Couple a stepper motor to a hexagonal drive rod that customers pull out and push back when they service an autosampler. Distances run forward from the motor's face.

- Motor shaft: 5 mm, ending at 24 mm, with a flat 2 mm from its axis from 4 mm on.
- Rod: 4 mm across flats, its end at 25 mm. Its head is 5.25 mm long, followed by a 3.2 mm neck up to 41.5 mm. The head must be free to swivel slightly.
- The rod must click in, held by a spring ball plunger, 2 mm in diameter and 3.5 mm long, behind its head.
- 0.097 N m, both ways, 463 rpm.
- Room: 6.5 mm around the axis, between a plate at 10 mm and a moving beam at 46 mm.
- 400 needed yearly.

The plunger sets the diameter. It is 3.5 mm long and must end at the hexagon's flat, 2.03 mm from the axis, so the socket's radius is 5.5 mm. That leaves 1 mm around it.

It is 28 mm long, from 12 to 40 mm ahead of the motor. One end is reamed 5.02 mm and takes 12 mm of shaft; an M3 set screw on the flat carries the torque. The other end is broached to 4.05 mm across flats: 0.05 mm of play lets the short head swivel. A 6 mm countersink leads the rod in. The plunger's hole lies 19 mm from the motor end, just behind the rod's head. It is reamed 2.03 mm, a loose fit, so retaining compound holds the plunger, its body flush with the hexagon's flat.

I turn it from 303 stainless, whose broached corners outlast aluminium under repeated reversals. Both cross holes are drilled in a jig.

CAD program (CadQuery, mm):

```python
"""Drive socket. Couples the Z motor's shaft to the control rod. Its motor end is at z = 0, 12 mm ahead of the motor's face, and z runs forward."""

import math

import cadquery as cq

MOTOR_D = 5
ARM_L = 348
HEX = 4
ROD_L = 332.4
ROD_CLICK = 6
ROD_FRONT, HEX_PLAY = 0.6, 0.05  # the rod's front end, from the front end of the arm that it runs in; play across the flats
SOCKET_D, SOCKET_L, SOCKET_HEX, SOCKET_Y = 11, 28, 13, -2

SOCKET_SET_Z, SOCKET_CLICK_Z = 6, SOCKET_Y + ARM_L - (ROD_FRONT + ROD_L - ROD_CLICK)
PLUNGER = 2, 3.5, 0.3  # diameter, length and stroke

# The motor shaft's hole: lead-in, reamed length, then the drill's core and tip
bore_r = (MOTOR_D + 0.02) / 2
core_r = bore_r - 0.1
bore_l = SOCKET_L - SOCKET_HEX - 2
motor_hole = (
    cq.Workplane("XZ")
    .polyline([
        (0, 0),
        (bore_r + 0.3, 0),
        (bore_r, 0.3),
        (bore_r, bore_l),
        (core_r, bore_l),
        (core_r, bore_l + 0.7),
        (0, bore_l + 0.7 + 0.6 * core_r),
    ])
    .close()
    .revolve(360, (0, 0), (0, 1))
)

part = (
    cq.Workplane("XY")
    .circle(SOCKET_D / 2)
    .extrude(SOCKET_L)
    .faces("<Z or >Z")
    .edges()
    .chamfer(0.5)
    .cut(motor_hole)
)

# The rod's hexagon, corners on x, with a countersunk mouth
front = cq.Workplane("XY", origin=(0, 0, SOCKET_L))
part = (
    part.copyWorkplane(front)
    .polygon(6, (HEX + HEX_PLAY) / math.cos(math.pi / 6))
    .cutBlind(-SOCKET_HEX - 3)
    .copyWorkplane(front)
    .pushPoints([(0, 0)])
    .cskHole(HEX, 6, 90, depth=SOCKET_HEX)
)

# The set screw's and the click plunger's holes; x runs along the socket
side = cq.Workplane("ZX", origin=(0, SOCKET_D / 2, 0))
part = (
    part.copyWorkplane(side)
    .pushPoints([(SOCKET_SET_Z, 0)])
    .hole(3, depth=SOCKET_D / 2 - 1.5)
    .copyWorkplane(side)
    .pushPoints([(SOCKET_CLICK_Z, 0)])
    .cskHole(PLUNGER[0] + 0.03, PLUNGER[0] + 0.63, 90, depth=SOCKET_D / 2 - 1.5)
)

result = part
```
